- Job: left column of a home barbell rack. Hooks on the bar and on a safety catch hang in its front.
- Heights are from the floor. Column: 76 mm outside, to suit its curved plates and washers.
- Bottom: welded to a saddle whose outer face has a 41 mm radius about a level front-to-rear axis at 55 mm.
- Hooks: 8 mm thick, throat 7 mm. The nose reaches 15 mm behind the column's front and 14 mm below its seat; the head stands 14 mm above the seat. They lift up to 20 mm to come free.
- Seats: lowest 558 mm, highest 1,908 mm, equal steps of 170 mm at most.
- Cross member: M10 bolts at 234 and 356 mm, pointing outward and 40° forward, in 14 mm spacer tubes.
- 25 mm tubes enter from the front at 2,000 mm and from the inner side at 1,967 mm, each with an M10 bolt through the opposite wall.
- Soft push-in cap on top, spigot 20 mm.
- Load on a seat: 1,200 N; must hold 3,000 N.
- 2,000 a year.

The seat's edge decides the wall. At 3,000 N an 8 mm hook on 2.5 mm of steel gives a mean pressure of 150 MPa, and the edge also bends, so I use S355 tube.

Eight steps would be 169 mm, only just allowed. Nine steps of 150 mm fit lifters better and need ten slots. Each slot is 25 mm wide and 47 mm high, which leaves room for the 14 mm head and 20 mm of lift. The top is round. The bottom is an 11 mm flat with 6 mm corners, so the hook rests on a straight edge and is guided to it.

A tube laser cuts the slots and the 41 mm cope, so the seats keep their distance from the foot. Spacer tubes get 14.4 mm holes through both walls. The tube ends at 2,052 mm, which keeps the cap's spigot 19 mm above the upper socket hole. It is powder coated after welding.

The model, in FreeCAD:

```python
"""Left upright."""

import FreeCAD as App
import Part
from FreeCAD import Vector
from math import cos, radians, sin, sqrt

TUBE_D = 76
TUBE_R = TUBE_D / 2
UPRIGHT_T = 2.5
UPRIGHT_TOP = 2052
FOOT_Z = 55
SLOT_W, SLOT_L, SLOT_PITCH, SLOTS, LOW_SLOT = 25, 50, 150, 10, 580
SLOT_EDGE, SLOT_R = 22, 6  # a flat for the hook's throat so far under a slot's centre, and its corners
PLATE_T = 3
BOLT_PITCH = 122
BOLT_HOLE = 11
CRUSH_HOLE = 14.4
CROSS_Z = 295
CROSS_ANGLE = 40
COPE_R = TUBE_R + PLATE_T
ROD_HOLE = 25.5
PAINTED_HOLE = 26
ROD_TOP = 2000
TOP_BAR_Z = 1967
SLOT_Z = [LOW_SLOT + k * SLOT_PITCH for k in range(SLOTS)]
PAIR = (-BOLT_PITCH / 2, BOLT_PITCH / 2)


def clamp_way(side):
    """Outward along the bolts of the cross member."""
    return Vector(side * cos(radians(CROSS_ANGLE)), -sin(radians(CROSS_ANGLE)), 0)


def hole(z, way, d, both=False):
    """A cutter from the tube's axis out through one wall, or through both."""
    start = Vector(0, 0, z)
    if both:
        return Part.makeCylinder(d / 2, 2 * TUBE_D, start - way * TUBE_D, way)
    return Part.makeCylinder(d / 2, TUBE_D, start, way)


def socket_holes(z, way, d):
    """A tube comes in there, and is bolted to the far wall."""
    return [hole(z, way, d), hole(z, way * -1, BOLT_HOLE)]


def short_arc(start, end, centre, radius):
    """The shorter arc about centre from start to end."""
    way = (start - centre) + (end - centre)
    way.normalize()
    return Part.Arc(start, centre + way * radius, end).toShape()


def slot_cutter():
    r = SLOT_W / 2
    end = SLOT_L / 2 - r  # centre of the round ends
    drop = SLOT_EDGE - SLOT_R - end  # corner's centre under the round end's centre
    flat = sqrt((r - SLOT_R) ** 2 - drop**2)
    k = r / (r - SLOT_R)
    x, y = k * flat, -end - k * drop  # where the corner runs into the round end

    flat_left, flat_right = Vector(-flat, 0, -SLOT_EDGE), Vector(flat, 0, -SLOT_EDGE)
    run_left, run_right = Vector(-x, 0, y), Vector(x, 0, y)
    low_left, low_right = Vector(-r, 0, -end), Vector(r, 0, -end)
    top_left, top_right = Vector(-r, 0, end), Vector(r, 0, end)
    low_centre = Vector(0, 0, -end)
    corner_left = Vector(-flat, 0, -end - drop)
    corner_right = Vector(flat, 0, -end - drop)

    wire = Part.Wire([
        Part.LineSegment(flat_left, flat_right).toShape(),
        short_arc(flat_right, run_right, corner_right, SLOT_R),
        short_arc(run_right, low_right, low_centre, r),
        Part.LineSegment(low_right, top_right).toShape(),
        Part.Arc(top_right, Vector(0, 0, end + r), top_left).toShape(),
        Part.LineSegment(top_left, low_left).toShape(),
        short_arc(low_left, run_left, low_centre, r),
        short_arc(run_left, flat_left, corner_left, SLOT_R),
    ])
    return Part.Face(wire).extrude(Vector(0, -TUBE_D, 0))


side = -1

height = UPRIGHT_TOP - FOOT_Z
foot = Vector(0, 0, FOOT_Z)
upright = Part.makeCylinder(TUBE_R, height, foot).cut(
    Part.makeCylinder(TUBE_R - UPRIGHT_T, height, foot)
)

# cope for the saddle
cope = Part.makeCylinder(COPE_R, 2 * TUBE_D, Vector(0, -TUBE_D, FOOT_Z), Vector(0, 1, 0))
upright = upright.cut(cope)

slot = slot_cutter()
for z in SLOT_Z:
    upright = upright.cut(slot.translated(Vector(0, 0, z)))

for z in PAIR:
    upright = upright.cut(hole(CROSS_Z + z, clamp_way(side), CRUSH_HOLE, both=True))

for cutter in socket_holes(ROD_TOP, Vector(0, -1, 0), ROD_HOLE):
    upright = upright.cut(cutter)
for cutter in socket_holes(TOP_BAR_Z, Vector(-side, 0, 0), PAINTED_HOLE):
    upright = upright.cut(cutter)

result = upright
Part.show(result)
```
